Magnetic path of a two-pole induction motor's outer rotor, which also carries a fan wheel. Sizes in mm, heights from its lower end face.
- Stator inside: 66 across, heights 0 to 22, twelve slots with 2.5 mouths. Radial air gap 0.25.
- Aluminium cage, cast through the part: at least 300 mm² of bars in all, joined by a ring on each end face, radius 33.5 to 44.6. The casting also holds the hub, whose bore sets the axis.
- Wheel: a stainless collar, bore 89.36 to 89.5 and 0.6 thick, is pressed over the outside up to height 21.5. It needs at least 0.07 of interference.
- Starting torque 0.25 N m; speed never above 3,600 rpm.
- The field alternates at up to 60 Hz at standstill. Torque should be smooth.
- Oil mist, damp; −20 to 60 °C.
- 20,000 pieces a year.

The field alternates in this ring, so solid steel would carry eddy currents. It is a stack of 44 punched sheets of M400-50A, each 0.5 thick and interlocked, 22 high like the stator.

Twenty-eight round holes of 3.8 form the cage bars: 28 × 11.3 = 316 mm². With twelve stator slots, no more than four bars can face slot mouths squarely at once. The stack is also skewed by 16°, so each bar crosses a mouth gradually. That is about 0.36° a sheet, a step of 0.23 at the bars, which leaves the melt a nearly smooth passage.

The holes lie on a 71.8 circle. This leaves a bridge of 0.75 to the bore, one and a half sheets, and 7 of iron behind the bars, where the two-pole field returns.

After casting, the 66.5 bore and 89.6 h6 outside are ground in one chucking with the hub's bore, so air gap and wheel run true. The collar is then 0.078 to 0.24 tight. Grinding leaves bare steel, so the bore is lacquered.

CAD program (CadQuery, mm):

```python
"""Rotor core."""

import cadquery as cq

COLLAR_GRIP = 0.1
STACK_H = 22
ROTOR_R = 44.75
STATOR_R = 33
AIR_GAP = 0.25
ROTOR_BORE_R = STATOR_R + AIR_GAP
BARS, BAR_D, BAR_CIRCLE_R, SKEW = 28, 3.8, 35.9, 16


def cage_bars():
    return (
        cq.Workplane("XY")
        .polarArray(BAR_CIRCLE_R, 0, 360, BARS)
        .circle(BAR_D / 2)
        .twistExtrude(STACK_H, SKEW, combine=False)
    )


stock = 0

core = (
    cq.Workplane("XY")
    .circle(ROTOR_R + COLLAR_GRIP / 2 + stock)
    .circle(ROTOR_BORE_R - stock)
    .extrude(STACK_H)
    .cut(cage_bars())
)

result = core
```
